Two flat plates form the body of a camera drone. At its nose and tail this part holds them apart, and soft holders for a camera and antennas grip its outside.

Requirements:
- Distance between the plates' inner faces: 37.5 mm.
- One M3 screw at each end, through a 3.2 mm hole, reaching up to 6 mm into the part.
- The holders have 5.35 mm bores, are pushed on by hand from one end, and must not slip or be cut.
- Load: at most 19.5 N along the axis, if one part bore the whole push of battery and camera at full thrust.
- Outdoor use in dry weather, lowest sensible mass.
- Four per drone, 1,600 a year.

Load hardly matters here: 19.5 N over the 16.7 mm² left beside the thread is 1.2 MPa. Length, grip and mass decide the part.

I turn it from 6061-T6 bar and anodise it. It is a plain cylinder, 37.5 mm long and 5.5 mm across, so the 5.35 mm sleeves stretch by 0.15 mm and hold by their own grip. A hexagon would give them only its corners.

Each end is tapped M3 for 9 mm, which takes the 6 mm of screw with room to spare. The 2.5 mm tapping drill goes 19 mm deep from both ends, so the holes meet and take out about 0.5 g. The wall beside the thread is still 1.25 mm. A 0.3 mm chamfer at each end leads the soft sleeves on without cutting them.

CAD program (OpenSCAD, mm):

```openscad
// Long post.

$fn = 96;

BOTTOM_T = 2.5;
ARM_T = 5;
CLAMP_T = 2.5;
Z_BOTTOM = 4;
Z_ARM = Z_BOTTOM + BOTTOM_T;
Z_MOTOR = Z_ARM + ARM_T;
Z_DECK = Z_MOTOR + CLAMP_T;
SHORT_POST = 30;
POST_D = 5.5;
Z_TOP = Z_DECK + SHORT_POST;
LONG_POST = Z_TOP - Z_ARM;
POST_THREAD = 9;  // drilled from both ends, the holes meet
POST_CHAMFER = 0.3;
M3 = 3;
M3_TAP = 2.5;

d = POST_D;
length = LONG_POST;

// half section: outside with its chamfers, then the bore with a thread at each end
rotate_extrude()
    polygon([
        [M3 / 2, 0],
        [d / 2 - POST_CHAMFER, 0],
        [d / 2, POST_CHAMFER],
        [d / 2, length - POST_CHAMFER],
        [d / 2 - POST_CHAMFER, length],
        [M3 / 2, length],
        [M3 / 2, length - POST_THREAD],
        [M3_TAP / 2, length - POST_THREAD],
        [M3_TAP / 2, POST_THREAD],
        [M3 / 2, POST_THREAD]
    ]);
```
